- Sits in the root of a folding propeller blade and carries its pivot bush.
- The blade is carbon-filled nylon. Its root is a round lug, 46 mm across and 21 mm thick, which is bored to suit this part.
- The bush is a wrapped dry bearing, 25 mm outside and 20 mm long, pressed in.
- Plastic washers, 24 mm inside and 38 mm outside, rub on both faces of the lug and must bear on the nylon.
- At 2600 rpm the blade pulls outward with 6.4 kN and bends the joint with about 60 N m.
- Nylon gives way slowly where it is pressed hard at an edge.
- Needed: 800 a year, for outdoor use.

Pressed straight into the nylon, the bush would load its edges with 6400/(25 x 20) + 6 x 60,000/(25 x 20²) = 49 MPa. A stiff ring between them spreads the load over a larger bore and nearly the full thickness of the lug. At 29 mm outside and 20.8 mm long the same sum gives 39 MPa.

That makes a 2 mm wall, which still leaves 8.5 mm of nylon round it in the lug. I turn it from 7075 tube: light, and stiff enough for the bush to be pressed in. It is bonded into the blade.

The length is 0.2 mm less than the lug's, so each end lies 0.1 mm below the surface and the washers rub on the nylon. The bush is shorter again and lies wholly inside. Turning the outside to 29 mm, boring and facing are all the work it needs; then it is tumbled to break the edges, and anodised.

CAD program (CadQuery, mm):

```python
"""Blade sleeve."""

import cadquery as cq

LUG_T = 21
BLADE_BUSH = (22, 25, 20)


def ring(outside, bore, thickness):
    return cq.Workplane("XY").circle(outside / 2).circle(bore / 2).extrude(thickness)


BLADE_SLEEVE = (29, BLADE_BUSH[1], LUG_T - 0.2)  # it spreads the flapping moment over the lug's nylon: outside, bore, length


def make_blade_sleeve():
    return ring(*BLADE_SLEEVE)


result = make_blade_sleeve()
```
